- Side plate of a small air gripper for sprues. A pair of them carries the pivots of two jaws.
- Datum: the front face of the gripper's 25 mm square head, on its axis.
- The head has a tongue, 8.4 mm thick and 9 mm long, with M3 threads 5.5 mm ahead of the datum and 8 mm to either side. The plate lies flat on it.
- Jaw pivots: hardened 4 mm pins, 37 mm ahead and 6 mm to either side, fixed in the jaws. They stand 1.8 mm past the tongue's face, the last 0.4 mm of it chamfered, and the jaws turn 20°.
- Button-head screws, 5.7 mm across and 1.7 mm high, stand on the head 9.5 mm off its axis both ways. The plate must drop on past them, over the pins.
- Up to 200 N at each pin, in either plate.
- 600 a year, in oil mist and plastic dust.

This is a flat plate with four holes, so it is laser-cut; the pivot holes are then reamed in a jig, because their spacing sets how the jaws meet.

Stainless 304, 2 mm thick, takes the full 1.8 mm of pin and needs no coating that would wear off in the holes. The hole's lead and the pin's chamfer leave 1.1 mm of that to bear, so at 200 N a pin presses on it with roughly 45 MPa. That won't crush the steel, which yields at some 200 MPa, but the pins turn in the holes, and soft 304 galls and wears easily. How long the holes last is open: a gripper must be run under load and its holes measured before the series. If they wear, the plate must be of a hardened stainless such as 420. The pivot holes are 4.05 mm with a 0.3 mm lead, so the plate slips over both pins at once.

At 25 mm it is as wide as the head. It ends 7 mm beyond the pivots with its corners cut back, which leaves the jaws' fingers free.

Two notches, 2 mm deep, in the rear corners clear the head's screws as the plate is lowered into place.

The model, in CadQuery:

```python
"""Cheek. X = 0 is the head's front face, Y = 0 its axis, and Z = 0 the tongue's face, 4.2 mm off that axis."""

import cadquery as cq

SIDES = (1, -1)
GRIP_X = 174
GRIP_W = 25
GRIP_L = 69
HEAD_X = GRIP_X + GRIP_L
HEAD_T = 4
CHEEK_T, CHEEK_L, CHEEK_SCREWS, CHEEK_NOTCH = 2, 44, [(5.5, s * 8) for s in SIDES], (2, 6.5)
PIN_PLAY = 0.05
PIN_LEAD = 0.3
PIVOT = (284, 6)

CHEEK_PIVOTS = [(PIVOT[0] - HEAD_X - HEAD_T, s * PIVOT[1]) for s in SIDES]

half = GRIP_W / 2
cheek = (
    cq.Workplane("XY")
    .polyline([(0, -half), (CHEEK_L - 6, -half), (CHEEK_L, -5), (CHEEK_L, 5), (CHEEK_L - 6, half), (0, half)])
    .close()
    .extrude(CHEEK_T)
    .edges("|Z")
    .filter(lambda e: e.Center().x > 1)
    .fillet(5)
)
for s in SIDES:  # it drops over the pivots, past the head's screws
    notch = (
        cq.Workplane("XY")
        .polyline([(0, s * (CHEEK_NOTCH[1] - 1)), (CHEEK_NOTCH[0], s * CHEEK_NOTCH[1]), (CHEEK_NOTCH[0], s * half), (0, s * half)])
        .close()
        .extrude(CHEEK_T)
    )
    cheek = cheek.cut(notch)

cheek = (
    cheek.faces(">Z")
    .workplane(origin=(0, 0, 0))
    .pushPoints(CHEEK_SCREWS)
    .hole(3.2)
    .faces(">Z")
    .workplane(origin=(0, 0, 0))
    .pushPoints(CHEEK_PIVOTS)
    .hole(4 + PIN_PLAY)
)
# the pins' lead-in, on the tongue's side
cheek = cheek.faces("<Z").edges(cq.selectors.RadiusNthSelector(1)).chamfer(PIN_LEAD)

result = cheek
```
